Four fixed arms run out from a spraying drone's frame, and each carries a fork with two rotors. Design the arm between frame and fork. All stations are measured outward from the drone's centre.

- Root clamps at 120 and 228 mm, each 12 mm long, with an opening 50.1 mm wide and 50 mm high, of 6 mm corner radius, and a vertical 6 mm hole on the centre line.
- Fork sleeve from 513 to 557 mm, 50.2 mm square inside. It has a vertical 4.5 mm hole at 535 mm and 4.1 mm holes in both sides at 523 and 546 mm.
- Rotors 1,111 mm out and 457 mm to either side. Each lifts up to 155 N; one may pull alone.
- Inside run four 4.5 mm and two 3 mm leads.
- The electronics housing ends at 85 mm, and leads rise just outside it.
- Spray, washing, sun.
- 800 a year, as light as the load allows.

Both rotors together bend the arm by 310 N × 0.883 m = 274 N m at the outer clamp. One rotor alone twists it by 155 N × 0.457 m = 71 N m. A square tube suits both: its flats can't turn in clamp or sleeve, and the leads run inside.

I take roll-wrapped carbon-epoxy tube, 50 mm square with a 2 mm wall. Beside the 6 mm holes at the outer clamp the bending stress is about 56 MPa, even if the clamp shares none of it.

The arm runs from 95 to 557 mm. The inner end leaves 10 mm to the housing for the leads, and the outer end meets the sleeve's floor. It is sawn to 462 mm and drilled in a jig.

Bonding spreads the load over the tube's faces. The root's 6 mm holes are reamed for close-fitting screws, and the fork's holes take a bolt and rivets, so neither end rests on glue alone.

The part in FreeCAD (millimetres):

```python
"""Inner arm."""

import FreeCAD as App
import Part
from FreeCAD import Vector

FORK_R = 598  # drone's centre to the fork's own datum, from which SLEEVE_FLOOR, FORK_BOLT_X and RIVET_X are measured
CLEAR = {3: 3.4, 4: 4.5, 5: 5.5, 6: 6.6}
CLAMP_R = (120, 228)
CROSS_D = 6
INNER_W, INNER_WALL, INNER_CORNER, INNER_START = 50, 2, 6, 95
SLEEVE_FLOOR = -41
FORK_BOLT_X = -63
RIVET_D = 4
RIVET_X = (-75, -52)


def rounded_bar(width, corner, start, end):
    """Square bar along x with its long edges rounded."""
    bar = Part.makeBox(end - start, width, width, Vector(start, -width / 2, -width / 2))
    return bar.makeFillet(corner, [e for e in bar.Edges if e.BoundBox.XLength > 1])


def bore(d, start, end, spots, axis=Vector(0, 0, 1)):
    """Cylinders from start to end along the axis, at the given places on x."""
    return [Part.makeCylinder(d / 2, end - start, Vector(x, 0, 0) + axis * start, axis) for x in spots]


arm_end = FORK_R + SLEEVE_FLOOR
arm = rounded_bar(INNER_W, INNER_CORNER, INNER_START, arm_end)
arm = arm.cut(rounded_bar(INNER_W - 2 * INNER_WALL, INNER_CORNER - INNER_WALL, INNER_START, arm_end))

holes = bore(CROSS_D, -INNER_W, INNER_W, CLAMP_R)
holes += bore(CLEAR[4], -INNER_W, INNER_W, [FORK_R + FORK_BOLT_X])
holes += bore(RIVET_D + 0.1, -INNER_W, INNER_W, [FORK_R + x for x in RIVET_X], Vector(0, 1, 0))
for hole in holes:
    arm = arm.cut(hole)

result = arm
Part.show(result)
```
